We need the upper of the two crossing blades in a pair of kitchen scissors, 200,000 a year. Datum: pivot axis, x toward the tip, inner face at z = 0, edge on the -y side.

- It turns on a fixed 5.9 mm pin; a 12 mm washer presses on its outer face.
- It passes a plain edge, mirrored about y = 0 when shut, and must cut for 70 mm, to the very tip, without wet food sliding forward.
- Its rear is held in a moulded plastic handle. Over the fingers this is a bar from y = -3.2 to -9, with the closing stop at x = -86.
- The handle has a hollow of radius 17.5 mm about (-42.5, 9.5). There this part must grip 28 to 32 mm screw caps.

The hand pushes with up to 300 N at x = -85. Expect food acids and dishwashing at 70 °C.

An edge that meets acids and a dishwasher calls for hardened stainless steel; I take 420 at 52 to 55 HRC. One stamping, 2.5 mm thick, gives blade, tang and gripper together.

- **Edge:** a 55° bevel begins 12.5 mm along the edge and leaves 79 mm for cutting. Forty-two flutes, 1.3 mm wide and 0.4 mm deep, hold wet food. They are ground in after hardening.
- **Tip:** it reaches 0.8 mm past the centre line, so the two edges cross fully when shut.
- **Bow:** when free, the blade curves 0.35 mm toward the other at the tip, in one even arc from the heel on. This is pressed in before hardening and checked after grinding, with the blade free. I ask the same bow of the plain blade's designer. The pivot holds both flat, as the model shows them, so the edges press wherever they cross. Without the bow, nothing presses the edges together out to the tip, and wet food would fold between them.
- **Bore:** 6.0 mm, for 0.1 mm of play. It is punched small and ground clean.
- **Gripper:** eleven teeth stand out of the handle's hollow, their tips at 16.1 mm radius, which suits a 32 mm cap.
- **Tang:** it runs to x = -87, so steel backs the stop. Plastic flows through two slots, 3.3 mm wide, and locks.

CAD program (CadQuery, mm):

```python
"""Serrated blade, drawn flat, as the pivot holds it; BOW gives its curve when free."""

from math import atan2, cos, degrees, dist, hypot, radians, sin, tan
import cadquery as cq

BLADE_T, BLADE_HALF, TIP_X, TIP_HALF = 2.5, 12.7, 90.5, 0.8
BOW = 0.35  # at the tip, toward -z: when free, the blade curves toward the other in one even arc from the heel on, so that the edges press wherever they cross; pressed in before hardening
EDGE = [(0, -BLADE_HALF), (60, -6.8), (TIP_X, -TIP_HALF)]
SPINE = [(TIP_X, TIP_HALF), (60, 8), (0, BLADE_HALF)]
BACK = [(-8, BLADE_HALF, 14), (-21, -3.5, 1.5)]  # x, y, corner radius
HEEL, BEVEL = 12.5, 55  # where the bevel begins along the edge, and its angle; it begins with a square step
FLUTES, FLUTE_FROM, FLUTE_PITCH, FLUTE_W, FLUTE_DEPTH = 42, 21, 1.5, 1.3, 0.4
TANG = [(-55.5, -4.5, 3), (-87, -4.5, 1.4), (-87, -7.6, 1.4), (-52, -8.5, 8), (-51.5, -19, 8), (-56, -29, 1.4), (-39, -16, 25), (-26, -13.2, 40)]  # runs on through the bar over the fingers to the closing stop, with 1.1 of plastic as cover
KEY_SLOTS, KEY_SLOT_W = [((-22, -8.3), (-30, -8.6)), ((-43, -13), (-46.5, -15.8))], 3.3  # the plastic locks through them
JAW_AT = (-42.5, 9.5)
ROOT_R = 17.1
TEETH, TOOTH_STEP, TOOTH_H, GULLET_R = 11, 7, 1, 0.4
BORE_D = 6


def polar(centre, radius, angle):
    return centre[0] + radius * cos(radians(angle)), centre[1] + radius * sin(radians(angle))


def leftward(curve, at):
    return cq.Vector(0, 0, 1).cross(curve.tangentAt(at))


def cutting_edge():
    return cq.Edge.makeThreePointArc(*[cq.Vector(x, y, 0) for x, y in EDGE])


def flute_places():
    edge = cutting_edge()
    along = [(FLUTE_FROM + k * FLUTE_PITCH) / edge.Length() for k in range(FLUTES)]
    return [cq.Location(cq.Plane(edge.positionAt(at), edge.tangentAt(at), cq.Vector(0, 0, 1))) for at in along]


def blade_outline():
    teeth = [polar(JAW_AT, ROOT_R - TOOTH_H * (k % 2), -90 + (TEETH - k) * TOOTH_STEP / 2) for k in range(2 * TEETH + 1)]
    wire = (
        cq.Workplane("XY")
        .moveTo(*EDGE[0])
        .threePointArc(*EDGE[1:])
        .lineTo(*SPINE[0])
        .threePointArc(*SPINE[1:])
        .polyline([SPINE[-1]] + [corner[:2] for corner in BACK + teeth + TANG])
        .close()
        .val()
    )
    outline = cq.Face.makeFromWires(wire)
    for x, y, radius in BACK + TANG + [(*root, GULLET_R) for root in teeth[2:-1:2]]:
        corner = min(outline.Vertices(), key=lambda v: hypot(v.X - x, v.Y - y))
        outline = outline.fillet2D(radius, [corner])
    return outline


def bevelled_blade():
    edge, run = cutting_edge(), 1 / tan(radians(BEVEL))
    heel = HEEL / edge.Length()
    blade = cq.Workplane(obj=cq.Solid.extrudeLinear(blade_outline(), cq.Vector(0, 0, BLADE_T)))
    for start, end in KEY_SLOTS:
        (x0, y0), (x1, y1) = start, end
        blade = (
            blade.moveTo((x0 + x1) / 2, (y0 + y1) / 2)
            .slot2D(dist(start, end) + KEY_SLOT_W, KEY_SLOT_W, degrees(atan2(y1 - y0, x1 - x0)))
            .cutBlind(BLADE_T)
        )
    bevel = (  # the bevel, out past the tip
        cq.Workplane(cq.Plane(edge.positionAt(heel), leftward(edge, heel), edge.tangentAt(heel)))
        .polyline([(-run, -1), (run * (BLADE_T + 1), BLADE_T + 1), (-run, BLADE_T + 1)])
        .close()
        .revolve(15, (edge.radius(), 0, 0), (edge.radius(), 1, 0))
    )
    return blade.cut(bevel)


vee = (
    cq.Workplane("XY")
    .polyline([(-FLUTE_W, -FLUTE_DEPTH), (FLUTE_W, -FLUTE_DEPTH), (0, FLUTE_DEPTH)])
    .close()
    .val()
)
flute = cq.Solid.extrudeLinear(vee, [], cq.Vector(0, BLADE_T / tan(radians(BEVEL)), BLADE_T))  # runs up the bevel
flutes = cq.Workplane("XY").newObject([flute.moved(place) for place in flute_places()])

result = bevelled_blade().moveTo(0, 0).circle(BORE_D / 2).cutBlind(BLADE_T).cut(flutes)
```
